Each of the claw's three prongs is a narrow steel bar, and on its own it would slip past a soft toy or dig into it. Give it an end that slides under the toy and supports it.

The prong is 4 mm wide and ends in a flat seat; you may use the first 10 mm of that. From the start of the seat, the finished end should reach between 42 and 46 mm. With the claw closed, the three ends stop about 9 mm from the centre line, and they may not touch each other.

At worst a single end carries a whole prize, 5 N, at its very tip. It also lands on the prize floor now and then. Children's toys, so no sharp corners or thread-catching steps. Bright finish to match the prong. 1,200 a year.

A flat blade spreads the load on a toy and still slides under it. I laser cut it from 2 mm S235, tumble it to take off the edges, and weld it to the prong before both are chrome plated together.

It is 44 mm long. The first 10 mm is 4 mm wide, the same as the prong, so the lap has no step at its sides to catch threads. From there it widens evenly to 9 mm at the end. At about 9 mm from the centre line, three blades of that width stay well apart. The two end corners have 3 mm radii.

The weakest section is where the lap ends. There, 5 N at 34 mm gives 170 N mm on 4 x 2²/6 = 2.7 mm³, or 64 MPa, well below the 235 MPa yield. That leaves a margin for landing on the floor.

The part in CadQuery (millimetres):

```python
"""Prong tip."""

import cadquery as cq

PRONG_T = 4
SPOON, SPOON_LAP = (44, 9, 2), 10

long, wide, t = SPOON
tip = (
    cq.Workplane("XY")
    .polyline([
        (0, -PRONG_T / 2),
        (SPOON_LAP, -PRONG_T / 2),
        (long, -wide / 2),
        (long, wide / 2),
        (SPOON_LAP, PRONG_T / 2),
        (0, PRONG_T / 2),
    ])
    .close()
    .extrude(t)
    .edges("|Z and >X")
    .fillet(3)
)

result = tip
```
